A vertical ball screw lifts the arm of our wafer robot. Its lower bearing unit must be held 38 mm above the robot's base, because a belt pulley sits on the screw's end below it.

Datum: the screw's axis at the base's top. The bearing unit has a 44 mm square flange with four M4 screws on a 44 mm circle; a 22 mm lock nut hangs 10 mm below it. The pulley with its belt is 34 mm across and reaches from 5 to 25 mm up. The belt runs to a motor 75 mm away, whose mount comes to 27 mm from the datum.

A round sheet cover, 133.5 mm in inside radius, encloses everything. Its axis lies 47 mm from the datum towards the motor and 84 mm to one side. The base can be drilled from below.

The lift's peak force, 2,000 N, acts along the screw, up or down. One per robot, 20 a year.

The belt has to leave sideways under the bearing, so the part is a bridge, open at both ends. It is milled from one piece of 6061-T6 and anodised; bolted-up plates would add joints under the screw's load.

Two legs, 10 mm thick, stand 40 mm apart and leave about 3 mm either side of the belt. The 10 mm top starts 28 mm up, 3 mm over the pulley. A 30 mm hole in it takes the lock nut. The bearing's screws are tapped into the top, and four M5 screws come up through the base into the legs.

The cover is close. The top is 46 x 60 mm with 3 mm corner radii, and the legs are only 40 mm long: a square corner on the top would touch the sheet.

An upward pull is the hardest case. 1,000 N a side, 9.4 mm from the leg's middle, gives 9.4 N m. Beside the hole 16 x 10 mm remain, and see 35 MPa.

The model, in build123d:

```python
"""Screw stand."""

from build123d import *

LIFT_MOUNT_H = 38
SCREW_STAND_W = 60
LIFT_MOUNT_LEG = 10
LIFT_MOUNT_LEG_L = 40
HIGH = (Align.CENTER, Align.CENTER, Align.MAX)
UP = (0, 0, 1)
DOWN = (0, 0, -1)
RIGHT = (1, 0, 0)
BACK = (0, 1, 0)
CUT, BOTH = Mode.SUBTRACT, (-1, 1)


def on(x, y, z, out=UP, along=None):
    """A place on a face: its z points out of the face."""
    return Location(Plane((x, y, z), x_dir=along or (BACK if out[0] else RIGHT), z_dir=out))


def each(frames, places):
    """Every place in every frame."""
    frames, places = ([v] if isinstance(v, Location) else v for v in (frames, places))
    return [frame * place for frame in frames for place in places]


def lifted(places, by):
    return each(places, Pos(0, 0, by))


def ring(circle, count, start=0, z=0, out=UP):
    return [Rot(0, 0, start + 360 * k / count) * on(circle / 2, 0, z, out) for k in range(count)]


def grid(dx, dy, z=0, out=UP):
    """Four places on a rectangle, or two if one side is nil."""
    return [on(x, y, z, out) for x in sorted({-dx / 2, dx / 2}) for y in sorted({-dy / 2, dy / 2})]


def block(x, y, z, mode=Mode.ADD):
    """A box; each size is (from, to), or a width about the origin."""
    spans = [sorted(v) if isinstance(v, tuple) else (-v / 2, v / 2) for v in (x, y, z)]
    with Locations(tuple((a + b) / 2 for a, b in spans)):
        Box(*(b - a for a, b in spans), mode=mode)


def pad(w, d, r, z0, z1, at=(0, 0), mode=Mode.ADD):
    """A plate or pocket with round corners."""
    with BuildSketch(Plane.XY.offset(z0)) as shape:
        with Locations(at):
            RectangleRounded(w, d, r)
    extrude(shape.sketch, z1 - z0, mode=mode)


def drill(places, d, depth):
    with Locations(places):
        Cylinder(d / 2, depth, align=HIGH, mode=CUT)


SCREW_STAND_HOLES = grid(28, SCREW_STAND_W - LIFT_MOUNT_LEG, 0, DOWN)
SUPPORT_HOLES = ring(44, 4, 45)


def lift_bridge(length, width, leg, bore, holes, m):
    """A bridge over a pulley of the lift belt, which runs along x; `leg` is a leg's length and width."""
    pad(length, width, 3, LIFT_MOUNT_H - 10, LIFT_MOUNT_H)
    with Locations([(0, s * (width - leg[1]) / 2) for s in BOTH]):
        block(*leg, (0, LIFT_MOUNT_H))
    drill(on(0, 0, LIFT_MOUNT_H), 30, 10)
    drill(on(0, 0, LIFT_MOUNT_H), bore, 4)
    drill(lifted(holes, LIFT_MOUNT_H), m, 12)


with BuildPart() as stand:
    lift_bridge(46, SCREW_STAND_W, (LIFT_MOUNT_LEG_L, LIFT_MOUNT_LEG), 30, SUPPORT_HOLES, 4)
    drill(SCREW_STAND_HOLES, 5, 12)

result = stand.part
```
